The shoulder of a robot arm needs a housing that stands on the turret and holds the joint's drive cartridge. It also carries a forward camera.

Datum: the joint axis, at the reducer's seat (z = 0, positive toward the motor); mm.

- Cartridge: 85 diameter up to its stop at z = 16, then 65. It is held by twelve M4 screws on a 75 circle from 15°. Behind it sit a brake, 56 across, and a round board, 48 across, with wires around them. The end cap's rim lies at z = 87.5.
- End cap: 87 pilot with an O-ring, 9 deep, and two radial M3 screws 3.2 from the end.
- The swinging link begins at z = −3.3.
- Turret plate: 48 below the axis. Four M5 screws at 25 forward and 40 behind, z = 36 and 70. Cable passage at 10 behind, z = 53.
- Camera: 19 x 24 body, face 60 forward, z = 60.

Load: 128 N m lasting, 200 peak. Rain and dust. 300 a year.

Barrel, foot and camera mount have to stay true to each other, so I mill them as one piece of 6061-T6. The barrel is bored from both ends; foot and camera mount follow.

The barrel is 92 mm across and runs from z = −3 to 87.5. An inner ring, 10 mm long with a 66 mm bore, takes the cartridge's stop and its twelve M4 threads. Behind it the bore opens to 87 mm and leaves a 2.5 mm wall.

At the cap's end the bore is 88 mm for the first 5.4 mm. The O-ring thus passes the screw holes without being cut, and then meets a lead-in.

The foot is 48 mm wide and stands flat on the turret plate. Its screws are 65 mm apart fore and aft, so 128 N m pulls each of two with about 985 N. The M5 threads are 10.3 mm deep and stop 0.4 mm short of the bore; that is the thinnest spot.

A 26 mm square snout holds the camera, blended into the barrel with 10.5 mm radii.

The part in OpenSCAD (millimetres):

```openscad
// Shoulder housing. x points down to the turret plate, y backward.

$fn = 180;
eps = 0.01;

LEAD_IN = 0.4;
SEAL_LEAD_IN = 0.5;
CLEAR_3 = 3.4;  // ISO 273 clearance hole
NOSE_DECK = 135;
TURRET_X = 2;
SHOULDER_AT = [12, 214];
SLEW_Z = 11.5;
SLEW_PLATE_T = 9.5;
FOOT_SCREWS = [for (x = [-30, 35], y = [-17, 17]) [x, y]];
SEAT_Y = -53;  // the reducer's seat
SPLIT_Z = -3;
CAP_MOUTH = 5.4;
CAP_SCREW_Z = -3.2;
BARREL_WALL = 2.5;
JOINT_BOARD_D = 48;

// The circular spline seats on z = 0, the output is below it and the motor above.
barrel = 92;
od = 85;
w = 10;
pcd = 75;
n = 12;
m = 4;
stator = 60;
bearing_t = 10;
stack = 25;
motor_z = w + 3;
brake_z = motor_z + stack + 16.5;
end_z = brake_z + 33;

CAMERA_D = 19;
face = 60;  // turret camera
camera_z = 60;

SLEW_TOP = SLEW_Z + bearing_t;
cap_bore = barrel - 2 * BARREL_WALL;
FOOT_DROP = SHOULDER_AT[1] - (NOSE_DECK + SLEW_TOP + SLEW_PLATE_T);
back = SHOULDER_AT[0] - TURRET_X;
r = barrel / 2;

foot_y = -31;
foot_fillet = 12;
snout_half = 13;
snout_fillet = 10.5;

function arc(center, radius, from, to, steps = 32) =
    [for (k = [0:steps])
        let (a = from + (to - from) * k / steps)
        center + radius * [cos(a), sin(a)]];

module foot() {
    // the fillet touches the barrel and the foot's side
    cy = foot_y - foot_fillet;
    cx = sqrt(pow(r + foot_fillet, 2) - cy * cy);
    polygon(concat(
        [[0, 0], [0, r], [FOOT_DROP, r], [FOOT_DROP, foot_y]],
        arc([cx, cy], foot_fillet, 90, atan2(-cy, -cx))
    ));
}

// for the turret camera
module snout() {
    cx = snout_half + snout_fillet;
    cy = -sqrt(pow(r + snout_fillet, 2) - cx * cx);
    half = concat(
        arc([cx, cy], snout_fillet, atan2(-cy, -cx), 180),
        [[snout_half, -face]]
    );
    polygon(concat(
        [[0, 0]],
        half,
        [for (i = [len(half) - 1:-1:0]) [-half[i][0], half[i][1]]]
    ));
}

// Hollows the barrel for reducer, motor, brake and board, and leaves the ring that the tie screws go into.
module motor_side() {
    ring = motor_z + 3;
    ring_r = max(stator + 6, JOINT_BOARD_D + 1) / 2;
    mouth_z = end_z - CAP_MOUTH;
    rotate_extrude()
        polygon([
            [0, SPLIT_Z - eps],
            [od / 2 + LEAD_IN + eps, SPLIT_Z - eps],
            [od / 2, SPLIT_Z + LEAD_IN],
            [od / 2, ring],
            [ring_r, ring],
            [ring_r, ring + 10],
            [cap_bore / 2, ring + 10],
            // wider than the O-ring as far as the screw holes reach, and then a lead-in
            [cap_bore / 2, mouth_z - SEAL_LEAD_IN],
            [cap_bore / 2 + SEAL_LEAD_IN, mouth_z],
            [cap_bore / 2 + SEAL_LEAD_IN, end_z + eps],
            [0, end_z + eps]
        ]);

    // tie screws
    for (k = [0:n - 1])
        rotate([0, 0, 15 + k * 360 / n])
            translate([pcd / 2, 0, ring - eps])
                cylinder(d = m, h = 10 + 2 * eps, $fn = 48);

    // cap screws
    translate([0, 0, end_z + CAP_SCREW_Z])
        rotate([90, 0, 0])
            cylinder(d = CLEAR_3, h = 2 * barrel, center = true, $fn = 48);
}

difference() {
    union() {
        translate([0, 0, SPLIT_Z])
            cylinder(r = r, h = end_z - SPLIT_Z);
        translate([0, 0, -SEAT_Y - 24])
            linear_extrude(height = 48)
                foot();
        translate([0, 0, camera_z - 13])
            linear_extrude(height = 26)
                snout();
    }

    motor_side();

    // camera
    translate([0, -face - eps, camera_z])
        rotate([-90, 0, 0])
            cylinder(d = CAMERA_D, h = face - r + 6 + eps);

    // foot screws
    for (p = FOOT_SCREWS)
        translate([FOOT_DROP - 10.3, back - p[0], p[1] - SEAT_Y])
            rotate([0, 90, 0])
                cylinder(d = 5, h = 10.3 + eps, $fn = 48);

    // passage through the foot
    translate([r - 10, back, -SEAT_Y])
        rotate([0, 90, 0])
            cylinder(d = 12.5, h = FOOT_DROP - r + 10 + eps);
}
```
